Two hand latches on the side of an oil tank pull its front door against a soft gasket and keep it there while the tank is full.

- Datum: the latch's pivot, a 10 mm shoulder screw. Between boss and screw head there are 7.4 mm, of which a wave washer takes 1.4 mm.
- The door carries an 8 mm pin. With the door shut it lies level with the pivot, 56 mm in front; before the gasket is squeezed, 58.5 mm.
- A fixed 5 mm pin, 12 mm behind the pivot and level with it, must limit the swing to 45 degrees.
- Pull on the door pin: up to 300 N.
- It must not open by itself under that pull.
- Oily hands; 400 a year.

One flat plate can be hook, cam and handle together. It is laser-cut from 6 mm S235, which fills the space beside the washer, and powder coated.

The hook drops over the door pin from above. Its mouth is a straight slot that starts 59.6 mm from the pivot and leads in to 56 mm. It therefore catches the pin before the gasket is touched and draws it in by up to 3.6 mm, where 2.5 mm is needed.

The last 8 degrees of the slot follow a circle round the pivot. There the door's pull points straight at the pivot and cannot turn the latch.

Outside the pin 12 mm of metal remains. With 300 N on a 12 mm lever it sees about 25 N/mm².

A short curved slot round the fixed pin ends the swing both ways. The handle reaches 115 mm behind the pivot, twice the hook's radius, so closing stays light.

The pivot hole and both slots leave room for paint. Powder 0.06 to 0.1 mm thick on each wall takes 0.12 to 0.2 mm, so a hole with only 0.2 mm of play would bind on its screw. The door pin, painted with its door, grows as much, and a slot of 8.2 mm would end up 0.04 to 0.2 mm too narrow for it. The hole is therefore 10.4 mm wide and the hook's slot 8.6 mm. That slot is widened toward the pivot only, so the door pin still seats at 56 mm.

The fixed pin is a slotted spring pin, whose free end can stand open to 5.6 mm. Its slot is 6 mm wide, which leaves at least 0.2 mm of play after coating. The slot's arc is 2 degrees shorter at each end, so the extra width does not lengthen the swing: it comes to between 42 and 45 degrees.

CAD program (build123d, mm):

```python
"""Door latch. A hook whose ramp draws the door's pin into a slot round the pivot; a pin in the short slot ends its swing."""

from build123d import *

CUT = Mode.SUBTRACT
LATCH_REACH = 56
LATCH_T = 6
LATCH_SWING = 45
LATCH_PIN_D = 8
LATCH_STOP_R = 12
LATCH_DWELL = 8
LATCH_SLOT_R = LATCH_REACH - 0.2  # the room for paint lies toward the pivot, so the door's pin still seats at its reach

with BuildPart() as latch:
    with BuildSketch() as outline:
        Polygon((-72, -28), (-40, -28), (-20, -19), (20, -19), (40, -9), (115, -9), (115, 9), (40, 9), (20, 19), (-40, 28), (-72, 28), align=None)
        fillet(outline.vertices(), 6)
        SlotArc(Edge.make_circle(LATCH_SLOT_R, start_angle=180 - LATCH_DWELL, end_angle=180 + LATCH_SWING), LATCH_PIN_D + 0.6, mode=CUT)
        with Locations(Rot(0, 0, LATCH_DWELL) * Pos(-LATCH_SLOT_R, 0)):
            Rectangle(LATCH_PIN_D + 0.6, 40, align=(Align.CENTER, Align.MAX), mode=CUT)  # ramp
        SlotArc(Edge.make_circle(LATCH_STOP_R, start_angle=2, end_angle=LATCH_SWING - 2), 6, mode=CUT)  # wide for paint and a sprung pin, and shorter by as much
        Circle(5.2, mode=CUT)
    extrude(amount=LATCH_T)

result = latch.part
```
